This body of a silicone dispensing valve joins the glue hose, the stem's packing and the seat. Heights are from its lower end, which stands on the floor of a mating socket: 20 mm pilot bore to 6.3 mm, M22 x 1 from 9 to 17 mm. A seat 14.9 mm across and 6 mm long sits flush in that end and is pushed upwards with 289 N. The upper end, at 96.5 mm, stands in a plate's pocket, 24 mm across and 3 mm deep, with a flat 10.5 mm from the axis and R2.5 corners. An M16 x 1 gland reaches down to 85 mm and holds 18.5 mm of packing, 14 mm across; one 6 x 10 x 3 lip seal lies below that. A G1/8 nipple with a 5.5 mm stud enters at 54.5 mm, on the flat's side, clear of the 6 mm stem. A 25 mm clamp grips the outside. Glue is at 0.7 MPa; 1,500 a year.

The part is round apart from the inlet and one flat, so I turn it from 6061, mill those two in one set-up, and anodise it. The clamp sets 25 mm outside. An 11 mm chamber gives the glue 2.5 mm all round the stem and leaves a shoulder for the seat to push on.

The packing box starts at 66.4 mm, which gives the stack 0.1 mm of play under the gland. The lip seal's pocket below it is 10 mm across and 3.4 mm deep, so the lips stay free. The inlet's spot face lies 10 mm from the axis: that leaves 4.5 mm of wall for the thread and stops the stud 1.5 mm short of the stem.

An O-ring groove on the pilot seals the joint. It leaves 1.3 mm of wall over the seat's pocket, where 0.7 MPa gives 0.7 × 7.5 / 1.3 = 4 MPa. The flat at the top stands 10.1 mm from the axis, so its corners clear the plate's radii.

CAD program (OpenSCAD, mm):

```openscad
// Upper body.

$fn = 96;
EPS = 0.01;

PLAY = 0.05;                                 // running fits and pilots, off the shaft
PLASTIC_PLAY = 0.1;                          // the same for turned plastics
EDGE = 0.3;
BREAK = 0.2;
LEAD = 0.5;                                  // lead-in chamfers
TAN30 = tan(30);
POINT = tan(20);                             // height of a 140 degree drill point for each mm of radius
RING_GROOVE_W = 2;
RING_GROOVE_H = 1.2;
GLAND_THREAD = [16, 1];
JOINT_THREAD = [22, 1];                      // the spigot lands on the socket's floor, which leaves a gap between the bodies
INLET_THREAD = [9.728, 0.907];               // ISO 228 G1/8
INLET_CORE = 8.8;
RELIEF_H = 0.7;
PLATE_T = 8;
TOP_PILOT_D = 24;                            // the body's end stands on the floor of the plate's pocket
TOP_PILOT_L = 3;
KEY_Y = 10.5;
KEY_PLAY = 0.4;
BODY_D = 25;
UPPER_L = 75;
PILOT_D = 20;
SPIGOT_L = 18.5;
JOINT_THREAD_L = 8.5;
JOINT_RING_Z = 2;
CHAMBER_D = 11;
CHAMBER_L = 60;
NECK_D = 6.5;
INLET_Z = 54.5;                              // on the back
INLET_FACE_D = 16;
INLET_FACE_Y = 10;
INLET_TAP_L = 9;
INLET_DRILL_L = 10.8;                        // through the chamber's near wall
CUP_D = 10;
BOX_D = 14;
STEM_SEAL_H = 3;
SEAL_ROOM = 0.4;                             // the room lies before the lips
SLEEVE_L = 8.5;
WASHER_T = 1.5;
GLAND_FLANGE_T = 2.5;
GLAND_L = 14;
GLAND_TAP_L = 8.2;
GLAND_DRILL_L = 10;
SEAT_D = 15;
SEAT_L = 6;
UPPER_SHOULDER = SPIGOT_L + UPPER_L;
UPPER_TOP = UPPER_SHOULDER + TOP_PILOT_L;
GLAND_SEAT = PLATE_T - GLAND_FLANGE_T;
CUP_POCKET_H = STEM_SEAL_H + SEAL_ROOM;
BOX_FLOOR = UPPER_SHOULDER + GLAND_SEAT - GLAND_L - PLASTIC_PLAY - WASHER_T - 2 * SLEEVE_L;
JOINT_RING_GROOVE = [PILOT_D - 2 * RING_GROOVE_H, JOINT_RING_Z, RING_GROOVE_W];

// Outline points [diameter, z] of a turned step, chamfered at its lower and upper end; slope is radial over axial.
function land(d, z0, z1, below = 0, above = 0, slope = 1) = [
    if (below > 0) [d - 2 * below * slope, z0],
    [d, z0 + below],
    [d, z1 - above],
    if (above > 0) [d - 2 * above * slope, z1]
];

// The same for a bore, whose chamfers open outward.
function hollow(d, z0, z1, below = 0, above = 0, slope = 1) = land(d, z0, z1, below, above, -slope);

// The tap drill.
function core(thread) = thread[0] - thread[1];

// An outline point moved along the axis, to carry a bore past the face that it opens.
function past(point, dz) = [point[0], point[1] + dz];

UPPER_OUTLINE = [
    each land(PILOT_D - PLAY, 0, SPIGOT_L - JOINT_THREAD_L, below = 2 * LEAD, slope = TAN30),
    each land(JOINT_THREAD[0], SPIGOT_L - JOINT_THREAD_L, SPIGOT_L, below = RELIEF_H),
    each land(BODY_D, SPIGOT_L, UPPER_SHOULDER - BREAK, below = LEAD),
    each land(TOP_PILOT_D - PLAY, UPPER_SHOULDER - BREAK, UPPER_TOP, above = EDGE)
];
SEAT_POCKET = hollow(SEAT_D, 0, SEAT_L + PLASTIC_PLAY, below = 2 * LEAD, slope = TAN30);
PACKING_BOX = [
    each hollow(CUP_D, BOX_FLOOR - CUP_POCKET_H, BOX_FLOOR, above = LEAD, slope = TAN30),
    each hollow(BOX_D, BOX_FLOOR, UPPER_TOP - GLAND_DRILL_L - LEAD / TAN30),
    each hollow(core(GLAND_THREAD), UPPER_TOP - GLAND_DRILL_L, UPPER_TOP, above = RELIEF_H)
];

// A closed section through points [diameter, z], turned about the axis.
module turned(points) {
    rotate_extrude()
        polygon([for (p = points) [p[0] / 2, p[1]]]);
}

// The solid between an outline and the axis.
module solid(outline) {
    last = outline[len(outline) - 1];
    turned([
        if (outline[0][0] > 0) [0, outline[0][1]],
        each outline,
        if (last[0] > 0) [0, last[1]]
    ]);
}

// A square groove, from its root to the diameter open_to.
module groove(sizes, open_to) {
    root = sizes[0];
    z = sizes[1];
    width = sizes[2];
    turned([[root, z], [open_to, z], [open_to, z + width], [root, z + width]]);
}

// A blind tapped hole that goes up from z = 0.
module blind_tapped(thread, tap_l, drill_l, drill_d) {
    solid([
        each hollow(thread[0], -EPS, tap_l),
        each hollow(drill_d, tap_l, drill_l),
        [0, drill_l + drill_d / 2 * POINT]
    ]);
}

difference() {
    solid(UPPER_OUTLINE);
    groove(JOINT_RING_GROOVE, BODY_D);

    // key flat
    translate([-BODY_D / 2, KEY_Y - KEY_PLAY, UPPER_SHOULDER - BREAK])
        cube(BODY_D);

    // neck, seat pocket and chamber
    translate([0, 0, -EPS])
        cylinder(d = NECK_D, h = UPPER_TOP + 2 * EPS);
    solid([past(SEAT_POCKET[0], -EPS), each SEAT_POCKET]);
    solid([each hollow(CHAMBER_D, 0, CHAMBER_L), [0, CHAMBER_L + CHAMBER_D / 2 * POINT]]);

    // packing box and gland thread
    solid([each PACKING_BOX, past(PACKING_BOX[len(PACKING_BOX) - 1], EPS)]);
    translate([0, 0, UPPER_TOP - GLAND_TAP_L])
        cylinder(d = GLAND_THREAD[0], h = GLAND_TAP_L + EPS);

    // inlet and its spot face
    translate([0, INLET_FACE_Y, INLET_Z])
        rotate([90, 0, 0]) {
            blind_tapped(INLET_THREAD, INLET_TAP_L, INLET_DRILL_L, INLET_CORE);
            translate([0, 0, -BODY_D])
                cylinder(d = INLET_FACE_D, h = BODY_D);
        }
}
```
